The front of a cleanroom cabinet needs a plain cover over its electrics. Take the middle of the cabinet's lower front edge as datum. The cover's face lies in the front plane, and a chassis plate stands 12 mm behind it, from 12 to 345 mm above the datum. Four M4 screws come forward through that plate, 170 mm right and 218 mm left of the middle, at heights of 60 and 290 mm; no fastener may show in front. A stop button's head reaches to 213 mm right of the middle, the next cover begins 266 mm to the left, and the deck's edge hangs at 347 mm. A 125 × 55 mm rating label is stuck on the face. The surface gets wiped with solvent. Yearly need: 20.

A shallow tray does this: a face 454 mm wide and 345 mm high with four returns 12 mm deep. The upper and side returns meet the chassis plate; the lower one ends in line with the plate's face, 10.5 mm under its lower edge. Together they close the gap in front of the plate and stiffen a large flat sheet. The width leaves 10 mm beside the stop button and 15 mm to the next cover. The height leaves 2 mm under the deck.

I use 1.5 mm stainless 304, which stands solvent without paint. It is laser cut and folded with an inside radius of 1.5 mm. The corners stay open, so the returns don't foul each other on the brake and need no welding.

The face has no holes. Tapped studs welded to its back take the four screws. Brushing gives the finish and breaks the cut edges, and the tray is passivated after the studs are on.

CAD program (OpenSCAD, mm):

```openscad
// Middle skin.
// The outer face lies on z = 0 with its middle at the origin, 24 mm left of the cabinet's datum and 172.5 mm above it.
// As fitted, x runs to the left, y up and z to the rear.

$fn = 96;

SKIN = 1.5;  // stainless covers
BASE_H = 347;
CHASSIS_TOP = BASE_H - 2;
FRONT_PLATE_X = 12;
MIDDLE_SKIN_YS = [-203, 251];

length = MIDDLE_SKIN_YS[1] - MIDDLE_SKIN_YS[0];
width = CHASSIS_TOP;
deep = FRONT_PLATE_X;
t = SKIN;

a = length / 2;
b = width / 2;

function arc(centre, r, from, to, steps = $fn / 4) =
    [for (i = [0 : steps])
        let (angle = from + (to - from) * i / steps)
        centre + r * [cos(angle), sin(angle)]];

module block(x0, x1, y0, y1, z0, z1) {
    translate([min(x0, x1), min(y0, y1), min(z0, z1)])
        cube([abs(x1 - x0), abs(y1 - y0), abs(z1 - z0)]);
}

// The section of a sheet with both edges bent up: the inside radius is t.
module folded(half, deep, t) {
    left = [-half + 2 * t, 2 * t];
    right = [half - 2 * t, 2 * t];
    polygon(concat(
        [[-half, deep]],
        arc(left, 2 * t, 180, 270),
        arc(right, 2 * t, 270, 360),
        [[half, deep], [half - t, deep]],
        arc(right, t, 360, 270),
        arc(left, t, 270, 180),
        [[-half + t, deep]]
    ));
}

union() {
    rotate([90, 0, 0])
        linear_extrude(height = 2 * (b - 2 * t), center = true)
            folded(a, deep, t);
    rotate([90, 0, 90])
        linear_extrude(height = 2 * (a - 2 * t), center = true)
            folded(b, deep, t);
    for (side = [-1, 1]) {
        block(side * a, side * (a - t), -(b - t - 0.2), b - t - 0.2, 3 * t, deep);
        block(-(a - t - 0.2), a - t - 0.2, side * b, side * (b - t), 3 * t, deep);
    }
}
```
